A swinging retainer keeps thirteen frames in an open-fronted cassette. Datum: its vertical pivot axis; heights in mm from the cassette's base.

- It straddles a plate from 13 to 163 high. Below is a 3.15 mm bore, 15 deep, its first 2.5 mm widened to 5 mm for the wire's bend; above, a fixed 3 mm post with its head at 169.1. A 4.4 mm spring round the post pushes up at 167.9, with 5 N.
- Pressed down 4 mm, it turns. Released, it locks in notches 3.1 wide and 6 deep under the plate: shut, 58.5° inward from straight ahead; open, 1.4° outward from straight back.
- Open, it lies in an outer groove 7.5 wide and 4.1 deep, centred 44.25 behind the axis. The plate's outer face is 3.5 outward of the axis.
- Shut, it blocks frame fronts 21.5 ahead of the axis, 29 to 151 high. Frame sides start 3.7 inward; corners reach R35.
- Mouth down, the frames press with 72 N; no lasting bend.
- Deionised water; 600 yearly.

One bent wire can be pivot, lock and barrier together. A 3 mm wire fits both bore and notches.

The arms are 45 mm long. Shut, the upright's rear face stands 0.5 mm ahead of the frames and 34.7 mm in from their sides, where even an R35 corner has run out. Open, the same arms put it in the groove.

The load sets the material: 72 N × 38.4 mm = 2.8 N·m, and on 2.65 mm³ that is about 1,040 MPa. Spring-hard 301 recovers from about 1,350 MPa; soft stainless would stay bent.

The arms are 154 mm apart. At rest the upper one is 4 mm above the plate, so it lands there at full press, when the lower arm is 1 mm clear of its notch.

The top end is softened and flattened to 1.2 × 5.9 mm, then pierced 3.2 mm for the post. The lower end turns up into a 12 mm stub.

The upright is held against turning only at its foot, so it gives most at the top frame.

CAD program (build123d, mm):

```python
"""Bail. It turns about the z axis; the lower arm runs along +y at z = 0."""

from build123d import *

FOOT_H = 13
LEDGE_Z = 163
NOSE_Z = FOOT_H
WIRE_D, WIRE_R, ARM_L, TRAVEL = 3, 4.5, 45, 4
BAIL_H = LEDGE_Z + TRAVEL - NOSE_Z
EYE_T, EYE_W, EYE_L, EYE_END, EYE_HOLE = 0.4 * WIRE_D, 1.96 * WIRE_D, 6.5, 3, 3.2
STUB_L = 12

neck = EYE_L - EYE_END + 1.2 * WIRE_D  # where the flattened eye is round again
with BuildPart() as bail:
    with BuildLine(Plane.YZ):
        FilletPolyline((0, STUB_L), (0, 0), (ARM_L, 0), (ARM_L, BAIL_H), (neck, BAIL_H), radius=WIRE_R)
    with BuildSketch(Plane.XY.offset(STUB_L)):
        Circle(WIRE_D / 2)
    sweep()
    along_arm = Plane((0, 0, BAIL_H), x_dir=(1, 0, 0), z_dir=(0, 1, 0))
    with BuildSketch(along_arm.offset(neck)):
        Circle(WIRE_D / 2)
    with BuildSketch(along_arm.offset(EYE_L - EYE_END)) as flat:
        Rectangle(EYE_W, EYE_T)
    loft()
    extrude(flat.sketch, amount=-EYE_L)
    with Locations((0, 0, BAIL_H)):
        Hole(EYE_HOLE / 2, EYE_T)

result = bail.part
```
